- Watertight body of a drive that a nurse pulls off a strut by hand.
- Datum: the motor's axis, z up from the gear cover's underside; the strut is toward −x.
- Gearmotor: 16 mm diameter, 48 mm long, face at z = 17 with a 7 × 1 mm pilot, a 3 mm shaft downward and two M2 holes 11 mm apart. It goes in from above. Torque: 0.57 N m.
- Its connector is at z = 67.5; a 4 mm lead leaves there toward +y.
- Strut housing: a 20.1 mm cup with its rim at z = 18.5. Above it is a cradle, its flat back at x = −10.1 and 17.2 mm wide, widening to 22.6 mm at x = −1; it ends at z = 62. The spine that it is cut into has its front at x = −1.2, with a 2 mm radius down to the cup's rim; above z = 47.5 the front stands back at x = −4.5.
- Strut tube: 13 mm diameter, axis at x = −20.
- A spring clip of 11.4 mm inner radius holds the shell from z = 47.6 to 58.
- A 2.2 mm cap and a 0.2 mm label close the top at z = 75.
- IP67. 1,800 a year.

Every joint is a possible leak, so nose, barrel and head are one PC-ABS moulding, with its one large opening at the top. The bore tapers by 0.55° to release the core, and the motor slides in from there.

The 19.8 mm nose centres in the cup. It holds an O-ring gland 4.6 mm across for the shaft, which squeezes a 1 mm cord by 20%, and two countersunk holes for the motor's screws. These holes run through into the bore, so the screws are set in sealant, which locks them and keeps water out. A flat back 17 mm wide, with flanks that widen to 22.4 mm, lies in the cradle and takes the torque.

A groove of 11.35 mm radius receives the clip. Below it the front narrows to 10.6 mm radius as a finger grip, leaving about 2.3 mm of wall. The head steps back over the cradle's end and stops 1.5 mm short of the strut tube.

The lead leaves through a nipple with a well 5.8 mm wide and 8 mm deep for potting resin. A close 4 mm bore behind it dams the resin. The cap is welded to a 1 mm ledge.

The part in build123d (millimetres):

```python
"""Motor shell right."""

import math
from functools import cache
from build123d import *

MOTOR_X = 20
DRAFT = 0.7
HOUSING_R = 13
CUP_TOP = 18.5
SPINE_TOP = 62
SPINE_BLEND = 2
SPINE_STEP = 15.5
CLIP_Z = 47.6
CLIP_W = 10.4
CLIP_T = 1.6
NOSE_Z, NOSE_R, MOTOR_Z = 13.5, 9.9, 17
BACK_X, BACK_HALF, FLANK_X, FLANK_HALF = 10, 8.5, 19, 11.2
WAIST_R, WAIST_FROM, WAIST_TO, WAIST_X = 10.6, 20.5, 45, 22
HEAD_X, HEAD_HALF, HEAD_EDGE, HEAD_TOP, HEAD_BEVEL, HEAD_BLEND = 8, 10.5, 72.5, 75, 2, 2
NIPPLE_Z, NIPPLE_D, NIPPLE_Y, LABEL_INSET, LABEL_BACK, LABEL_T = 67.5, 10.5, 20.5, 3, 0.8, 0.2
CAP_T, CAP_PLAY, CAP_LEDGE, HEAD_ROOM_Z = 2.2, 0.1, 1, 63.5  # the welded cap under the label
WELL_D, WELL_L = 5.8, 8  # the potting's well in the nipple
MOTOR_D = 16
PILOT_D = 7
FACE_HOLES = 11
LEAD_D = 4
SEAL_Z = MOTOR_Z - 1.8  # O-ring 3 x 1 on the motor's shaft
CUT, KEEP, ASIDE = Mode.SUBTRACT, Mode.INTERSECT, Mode.PRIVATE


def polar(r, angle):
    return r * math.cos(math.radians(angle)), r * math.sin(math.radians(angle))


def lean(length, angle=DRAFT):
    return length * math.tan(math.radians(angle))


def outline(points, plane=Plane.XY):
    """A sketch through corners (u, v) or (u, v, radius)."""
    area = sum(a[0] * b[1] - a[1] * b[0] for a, b in zip(points, points[1:] + points[:1]))
    with BuildSketch(plane) as sketch:
        Polygon(*[p[:2] for p in (points if area > 0 else points[::-1])], align=None)
        for u, v, radius in (p for p in points if len(p) > 2):
            fillet(sketch.vertices().sort_by_distance((u, v, 0))[0], radius)
    return sketch.sketch


def both_sides(half):
    """The corners of an outline that is symmetric about v = 0, from those on one side."""
    return half + [(p[0], -p[1], *p[2:]) for p in half[::-1] if p[1]]


def level(z):
    return Plane.XY.offset(z)


def turned(profile):
    """A body of revolution about z from corners (radius, z)."""
    with BuildPart() as body:
        revolve(outline(profile, Plane.XZ), Axis.Z)
    return body.part


GROOVE_R = HOUSING_R - CLIP_T - 0.05
HEAD_Z, HEAD_BACK_Z = CLIP_Z + CLIP_W + 0.1, SPINE_TOP + 0.2
CAP_Z = HEAD_TOP - LABEL_T - CAP_T
SHELL_BORE = (MOTOR_D / 2 + 0.15, MOTOR_D / 2 + 0.15 + lean(HEAD_ROOM_Z - MOTOR_Z, 0.55))


def shell_section(z, r):
    """Round in front; behind, the keyed back that lies in the housing's cradle."""
    back, flank = BACK_X - MOTOR_X, FLANK_X - MOTOR_X
    with BuildSketch(level(z)) as section:
        Circle(r)
        with Locations((flank, 0)):
            Rectangle(2 * r, 2 * r, align=(Align.MAX, Align.CENTER), mode=CUT)
        add(outline(both_sides([(back, 0), (back + 0.15, BACK_HALF, 1.5), (flank, FLANK_HALF)])))
    return section.sketch


def shield(z, inset, longer=0, crown=0):
    """The head's plan: round in front, flat toward the strut, or crowned there for draft."""
    back = HEAD_X - MOTOR_X - longer
    corner = Vector(back + crown, HEAD_HALF)
    touch = math.degrees(math.atan2(corner.Y, corner.X) - math.acos(HOUSING_R / corner.length))
    with BuildSketch(level(z)) as plan:
        with BuildLine():
            ThreePointArc(polar(HOUSING_R, -touch), (HOUSING_R, 0), polar(HOUSING_R, touch))
            Polyline(polar(HOUSING_R, touch), corner, *([(back, 0)] if crown else []), (corner.X, -corner.Y), polar(HOUSING_R, -touch))
        make_face()
        if inset:
            offset(amount=-inset)
        fillet([v for v in plan.vertices() if v.X < back / 2 and abs(v.Y) > 1], max(1.5 - inset / 4, 0.5))
    return plan.sketch


def label_plan(z, inset=0):
    return shield(z, LABEL_INSET + inset, LABEL_BACK)


@cache
def shell_room():
    """From the nose up: the seal's gland, the motor's bore, the plug's room and the cap's seat."""
    seal, floor = SEAL_Z + 0.7, SEAL_Z - 0.6
    with BuildPart() as room:
        add(turned([(0, NOSE_Z), (1.7, NOSE_Z), (1.7, floor), (2.3, floor), (2.3, seal), (PILOT_D / 2 + 0.05, seal), (PILOT_D / 2 + 0.05, MOTOR_Z),
                    (SHELL_BORE[0], MOTOR_Z), (SHELL_BORE[1], HEAD_ROOM_Z), (0, HEAD_ROOM_Z)]))
        extrude(label_plan(CAP_Z, CAP_LEDGE), HEAD_ROOM_Z - CAP_Z, taper=0.55)
        extrude(label_plan(CAP_Z, -CAP_PLAY), HEAD_TOP - CAP_Z)
    return room.part


WELL = [(WELL_D / 2, NIPPLE_Y), (WELL_D / 2 - lean(WELL_L), NIPPLE_Y - WELL_L + 0.8), (LEAD_D / 2, NIPPLE_Y - WELL_L)]


def along_nipple(side):
    return Pos(0, 0, NIPPLE_Z) * Rot(X=-90 * side)


def nipple_bore(side):
    return along_nipple(side) * turned([(0, NIPPLE_Y), *WELL, (LEAD_D / 2, 8), (0, 8)])


def shell_head():
    """The shell above the clip; its back steps over the housing's spine."""
    step, reach = SPINE_STEP + 0.3 - MOTOR_X, HOUSING_R + 3
    with BuildPart() as head:
        loft([shield(HEAD_Z, 0, 0, 0.15), shield(HEAD_EDGE, 0.2, 0, 0.15), shield(HEAD_TOP, HEAD_BEVEL, LABEL_BACK, 0.15)], ruled=True)
        fillet(head.edges().filter_by(lambda edge: abs(edge.center().Z - HEAD_EDGE) < 0.01), HEAD_BLEND)
        add(turned([(GROOVE_R - 1, HEAD_Z), (reach, HEAD_Z), (reach, HEAD_Z + 0.5)]), mode=CUT)
        notch = outline([(step, HEAD_Z - 1), (step, HEAD_BACK_Z), (-reach, HEAD_BACK_Z), (-reach, HEAD_Z - 1)], Plane.XZ)
        extrude(notch, reach, both=True, taper=-DRAFT, mode=CUT)
    return head.part


FACE_SCREWS = [(0, side * FACE_HOLES / 2) for side in (-1, 1)]
side = 1

shoulder, flank = CUP_TOP + 0.05, FLANK_X - MOTOR_X
with BuildPart() as shell:
    extrude(shell_section(shoulder, HOUSING_R), CLIP_Z - shoulder)
    add(turned([(0, shoulder), (NOSE_R, shoulder), (HOUSING_R + 1, shoulder + 0.3), (HOUSING_R + 1, CLIP_Z - 0.4), (GROOVE_R - 2, CLIP_Z),
                (0, CLIP_Z)]), mode=KEEP)
    # The corner that lies in the blend of spine and cup
    blend = [(flank - 1, shoulder - 1), (flank + 5, shoulder - 1), (flank + 5, shoulder), (flank, shoulder, SPINE_BLEND + 0.2),
             (flank - 0.1, shoulder + 5), (flank - 1, shoulder + 5)]
    for y in (FLANK_HALF, -HOUSING_R):
        extrude(outline(blend, Plane.XZ.offset(y)), HOUSING_R - FLANK_HALF, mode=CUT)
    extrude(shell_section(CLIP_Z - 1, GROOVE_R), HEAD_ROOM_Z - CLIP_Z + 1)
    add(turned([(0, NOSE_Z), (NOSE_R - 0.5, NOSE_Z), (NOSE_R, NOSE_Z + 0.5), (NOSE_R, shoulder), (0, shoulder)]))
    add(shell_head())
    r = NIPPLE_D / 2
    add(along_nipple(side) * turned([(0, 8), (r + 0.9, 8), (r + 0.9, 12.6, 1), (r, 13.8, 2), (r - 0.3, NIPPLE_Y, 1.8), (0, NIPPLE_Y)]))
    # Finger waist
    deep = HOUSING_R + 1 - WAIST_R
    waist = turned([(HOUSING_R + 1, WAIST_FROM - 1), (WAIST_R, WAIST_FROM - 1 + deep, 3), (WAIST_R, WAIST_TO + 1 - deep, 3), (HOUSING_R + 1, WAIST_TO + 1)])
    start = WAIST_X - MOTOR_X
    add(waist & extrude(outline(both_sides([(start + 4, 0), (start + 3, 8), (start - 0.5, 15), (20, 15)])), CLIP_Z, mode=ASIDE), mode=CUT)
    add(shell_room(), mode=CUT)
    add(nipple_bore(side), mode=CUT)
    with Locations(*[Pos(x, y, NOSE_Z) * Rot(X=180) for x, y in FACE_SCREWS]):
        CounterSinkHole(1.1, 2.3, MOTOR_Z - NOSE_Z, counter_sink_angle=90)

result = shell.part
```
